A 1.95 kg walking robot stands on one foot at a time, on table tops indoors, and this piece is both its sole and the seat of its ankle servo, whose axis runs fore and aft and should lie low. From that axis the case reaches 10 mm inward, 30 mm outward and 10 mm up and down, and is 40.5 mm long; both ends have M2 threads 27.25 mm outward at axis height and 20 mm outward, 7.25 mm lower, and one end has two more at 12.75 and 27.25 mm, also 7.25 mm lower. Discs of 20 mm turn on the axis, one as little as 1 mm off the case and chamfered 1 mm on its near edge, and beyond them forks sweep a 10.3 mm radius. A second servo above pitches the ankle about a crosswise axis; each gives 1.47 N m at most, the other foot's half of the floor begins 35.75 mm inward, and 2,000 feet are needed a year.

Sole and servo seat come from one sheet of 1.5 mm 5052, laser-cut and folded on the brake. Two tabs fold up out of a window in the middle, so the servo needs no separate bracket. They are 40.9 mm apart, which lets the case slide in, and are cut away to a 10 mm radius round the discs. Screwed fast, they reach up to 0.5 mm past the near face of the closer disc, whose chamfer leaves 0.5 mm of room there.

The axis is 15 mm above the floor. The forks then pass 3.2 mm over the sheet.

The sole is 128 mm long. With 19 N on the toe's edge, 64 mm away, the ankle needs 1.22 N m, within its 1.47 N m. Inward it stops at 27.5 mm, short of the other foot's half. Outward it goes to 49 mm, where there is room for support.

Toe and heel are alike, so the same piece turned round serves the other leg. A 6.5 mm rim stiffens the inner edge. Smaller windows save weight.

CAD program (CadQuery, mm):

```python
"""Foot. Alike at toe and heel, so one piece serves both legs.
z = 0 is the floor; x runs outward from the servo's axis, y along it."""

import math

import cadquery as cq

T = 1.5  # sheet
BEND_R = 1.5  # inside its bends
M2_HOLE = 2.4
RELIEF, RELIEF_R = 2, 1.5  # beside a flange that ends within the blank
SERVO_H = 40.5
FACE = SERVO_H / 2
FIX_X = -20
FIX_STEP = 7.25
ROW_FIX = [(FIX_X, -FIX_STEP), (FIX_X, FIX_STEP)]
NEAR_FIX = [(FIX_X + FIX_STEP, y) for _, y in ROW_FIX]
FAR_FIX = [(FIX_X - FIX_STEP, y) for _, y in ROW_FIX]
END_FIX = [(FIX_X - FIX_STEP, 0)]
DISC_D = 20
HOLDER_PLAY = 0.4  # of the servo between the two tabs, its cheeks, until their screws draw them in
CHEEK_Y = FACE + HOLDER_PLAY / 2 + T  # a cheek's outer face
DISC_ROOM = DISC_D / 2  # radius kept free for the idler disc
ANKLE_H = 15
FOOT_IN, FOOT_OUT, FOOT_L = 27.5, 49, 128
FOOT_TOE, FOOT_SIDE = 33, 76  # where the clipped corners begin
FOOT_R = 4
FOOT_RIM, FOOT_RIM_L = 6.5, 92
FOOT_WINDOW = (-18, 39)
TAB_BASE, TAB_TOP, TAB_KNEE, TAB_H = (-14, 35.5), (-11, 30.5), 6.5, 18
TOE_WINDOW_Y = (35, 55)
TOE_WINDOWS = ((-13, 1), (13, 31.5))
TOE_WINDOW_CLIP = 22.5


def toe_and_heel(half):
    """A whole outline from the corners of its half at +y."""
    return [*half, *[(x, -y) for x, y in reversed(half)]]


def folded(plane, back, height, root):
    """The section of bent sheet that stands with its back at back and runs along the floor to root."""
    bend = T + BEND_R
    return (
        plane.moveTo(back, height)
        .lineTo(back, bend)
        .tangentArcPoint((back + bend, 0), relative=False)
        .lineTo(root, 0)
        .lineTo(root, T)
        .lineTo(back + bend, T)
        .tangentArcPoint((back + T, bend), relative=False)
        .lineTo(back + T, height)
        .close()
    )


end, rim, rim_root, sill = FOOT_L / 2, FOOT_RIM_L / 2, T + BEND_R - FOOT_IN, CHEEK_Y + BEND_R
(inner, outer), (left, right) = FOOT_WINDOW, TAB_BASE
(near, far), ((a, b), (c, d)) = TOE_WINDOW_Y, TOE_WINDOWS

foot = (
    cq.Workplane("XY")
    .polyline(toe_and_heel([(FOOT_OUT, FOOT_SIDE / 2), (FOOT_TOE, end), (rim_root, end)]))
    .close()
    .extrude(T)
    .edges("|Z")
    .fillet(FOOT_R)
)
window = (
    cq.Workplane("XY")
    .polyline(toe_and_heel([
        (outer, sill + RELIEF), (right, sill + RELIEF), (right, sill),
        (left, sill), (left, sill + RELIEF), (inner, sill + RELIEF),
    ]))
    .close()
    .extrude(T)
    .edges("|Z")
    .filter(lambda e: abs(e.Center().y) > sill + RELIEF / 2)
    .fillet(RELIEF_R)
)
foot = foot.cut(window)
for corners in (
    [(a, near), (b, near), (b, far), (a, far)],
    [(c, near), (d, near), (d, near + 4), (TOE_WINDOW_CLIP, far), (c, far)],
):
    toe_window = cq.Workplane("XY").polyline(corners).close().extrude(T).edges("|Z").fillet(2)
    foot = foot.cut(toe_window).cut(toe_window.mirror("XZ"))

foot = foot.union(folded(cq.Workplane("XZ"), -FOOT_IN, FOOT_RIM, rim_root + 1).extrude(rim, both=True))

# the servo's two tabs, folded up out of the middle window
tab = folded(cq.Workplane("YZ", origin=(left, 0, 0)), CHEEK_Y - T, TAB_H, sill + 1).extrude(right - left)
cheek = (
    cq.Workplane("XZ")
    .moveTo(right, 0)
    .lineTo(right, TAB_KNEE)
    .lineTo(TAB_TOP[1], ANKLE_H - 1)
    .lineTo(TAB_TOP[1], TAB_H)
    .lineTo(DISC_ROOM, TAB_H)
    .lineTo(DISC_ROOM, ANKLE_H)
    .threePointArc((0, ANKLE_H - DISC_ROOM), (-math.sqrt(DISC_ROOM**2 - 2**2), ANKLE_H - 2))
    .lineTo(TAB_TOP[0], ANKLE_H - 2)
    .lineTo(left, TAB_KNEE)
    .lineTo(left, 0)
    .close()
    .pushPoints([(-x, ANKLE_H + y) for x, y in END_FIX + [ROW_FIX[0], NEAR_FIX[0], FAR_FIX[0]]])
    .circle(M2_HOLE / 2)
    .extrude(end, both=True)
)
for x, z, radius in (
    (right, TAB_KNEE, 2),
    (TAB_TOP[1], ANKLE_H - 1, 2),
    (TAB_TOP[1], TAB_H, 1),
    (DISC_ROOM, TAB_H, 1),
    (TAB_TOP[0], ANKLE_H - 2, 1),
    (left, TAB_KNEE, 2),
):
    cheek = cheek.edges("|Y").edges(cq.selectors.NearestToPointSelector((x, 0, z))).fillet(radius)
tab = tab.intersect(cheek)
foot = foot.union(tab).union(tab.mirror("XZ"))

result = foot
```
